At each end of a robot track's two beams, a plate must hold the buffer that catches the carriage. Heights are from the floor, and x runs outward from the beam's middle. The beam's end is a flat face 100 mm wide, from 60 to 210 mm high, with M12 threads at x = ±30, heights 85 and 185. The buffer, 50 mm across with an M12 stud, sits at x = 0, height 300. A later cover's bracket needs M6 threads at x = 23 and 53, height 343. The drive can push with 9.5 kN, normally shared by two buffers, but one may meet the carriage first and take it all. With four to a track, 400 are made a year.

The plate is a cantilever. The buffer pushes 115 mm above the upper screws, and that row of holes is the weakest section. With 9.5 kN on one plate the moment there is 1.09 kN m. The leg is 120 mm wide, less two 13.5 mm holes, and at 15 mm thick it sees 313 MPa. Ordinary S235 would bend for good, so I take S355. In normal use two plates share the push, and the stress is half that.

A flat plate does the job without ribs or welding. It is plasma-cut, its edges are broken by 0.5 mm, and its holes are drilled in a jig.

Above the beam, from 215 mm up, the plate widens outward to x = 102 and ends at a height of 372 mm. This head gives the cover's M6 threads plenty of metal around them. The inner corner of the step stays sharp. The other corners are rounded to 8 mm.

The model, in FreeCAD:

```python
"""Stop plate. x from the beam's middle outward, y from the floor."""

import FreeCAD as App
import Part
from FreeCAD import Vector

CLEAR = {3: 3.4, 4: 4.5, 5: 5.5, 6: 6.6, 8: 9, 10: 11, 12: 13.5, 20: 24}
EDGE_BREAK = 0.5  # on the cut edges of plates and sheets, for hands, cables and paint
BED_Z = 60
BEAM_H = 150
STOP_T, STOP_Z, STOP_STEP, STOP_TOP, STOP_R = 15, 58, 215, 372, 8
STOP_W, STOP_OUT = 120, 102  # the leg's width; from the beam's middle to the head's outer edge
STOP_SCREWS = (60, 100)
STOP_HOLES = [(a * STOP_SCREWS[0] / 2, BED_Z + BEAM_H / 2 + b * STOP_SCREWS[1] / 2) for a in (-1, 1) for b in (-1, 1)]
STOP_SPARE = [(23, 343), (53, 343)]  # M6, for a cover's bracket
BUFFER_Z = 300

half = STOP_W / 2
points = [(-half, STOP_Z), (half, STOP_Z), (half, STOP_STEP), (STOP_OUT, STOP_STEP), (STOP_OUT, STOP_TOP), (-half, STOP_TOP)]
outline = Part.makePolygon([Vector(x, y, 0) for x, y in points + points[:1]])
plate = Part.Face(outline).extrude(Vector(0, 0, STOP_T))

# the upright edges, all but the inner corner
middle = STOP_T / 2
inner = Vector(half, STOP_STEP, middle)
corners = [e for e in plate.Edges if abs(e.CenterOfMass.z - middle) < 0.01 and e.CenterOfMass.distanceToPoint(inner) > 0.01]
plate = plate.makeFillet(STOP_R, corners)

# the rims of both faces
rims = [e for e in plate.Edges if abs(e.CenterOfMass.z - middle) > 0.01]
plate = plate.makeChamfer(EDGE_BREAK, rims)

holes = [Part.makeCylinder(CLEAR[12] / 2, STOP_T + 2, Vector(x, y, -1)) for x, y in [(0, BUFFER_Z)] + STOP_HOLES]
holes += [Part.makeCylinder(6 / 2, STOP_T + 2, Vector(x, y, -1)) for x, y in STOP_SPARE]

result = plate.cut(holes)
Part.show(result)
```
